Needed: the moving contact of a 400 V, 100 A switch. It closes across two fixed contacts and opens at both together. 400,000 are made a year.

Datum: the middle of the part. "Along" runs from one contact to the other.

- Carries 100 A continuously and 1.5 kA for one second.
- Takes a welded silver-nickel tip, 5 mm across and 1 mm thick, 9.2 mm along to each side.
- A spring presses on the middle of the opposite face with up to 30 N, shared by the two tips.
- Sits in a plastic slider's window, 11.4 mm wide. Two opposed round keys of 1.88 mm radius leave 9.84 mm between them and must locate it lengthwise. It must be free to move up to 1.7 mm toward the spring.
- Steel arc plates stand beyond each tip. Their notches are 7.6 mm wide at 13 mm along and narrow to 5 mm at 15.5 mm. The arc should leave the tip and run into them.

At 400,000 a year a flat blank from a die is the plain choice, in ETP copper for its conductivity. It is 3 mm thick, 11 mm wide and 29.2 mm long.

A round notch in each long edge drops over the slider's keys with 0.12 mm of room. This places the bridge lengthwise yet lets it slide toward the spring. The notches leave a waist of 9.6 mm, the smallest full-current section: 100 A / 28.8 mm² is 3.5 A/mm². At 1.5 kA it carries 52 A/mm², which warms it by only about 15 K in one second (J²ρt/c). The spring bends it with 15 N × 9.2 mm, about 10 MPa at the waist.

Past the waist the ends taper to horns 4 mm wide, which reach 2.9 mm beyond the tips. They lead the arc off the silver and into the plates' notches, and stop 0.9 mm short of the notch roots. The tapers' corners are rounded to 1.5 mm. Silver plating follows once the tips are welded on, since they go on bare copper.

The model, in build123d:

```python
"""Bridge. Along is y; the origin is the middle of the face that takes the tips, 1.5 mm below the middle of the part."""

from build123d import *

COPPER_T = 3
BRIDGE_L, BRIDGE_W, HORN_Z, HORN_W, WAIST, WAIST_R = 29.2, 11, 7, 4, 0.7, 2
ADD, CUT = Mode.ADD, Mode.SUBTRACT


def discs(centres, radius, mode=ADD):
    with Locations(*centres):
        Circle(radius, mode=mode)


BRIDGE_CORNERS = [(side * x, side * y) for side in (1, -1)
                  for x, y in ((HORN_W / 2, -BRIDGE_L / 2), (BRIDGE_W / 2, -HORN_Z), (BRIDGE_W / 2, HORN_Z), (HORN_W / 2, BRIDGE_L / 2))]
WAIST_CENTRES = [(side * (BRIDGE_W / 2 - WAIST + WAIST_R), 0) for side in (1, -1)]

with BuildPart() as bridge:
    with BuildSketch() as blank:
        Polygon(*BRIDGE_CORNERS, align=None)
        fillet(blank.vertices(), COPPER_T / 2)
        discs(WAIST_CENTRES, WAIST_R, CUT)
    extrude(amount=COPPER_T)

result = bridge.part
```
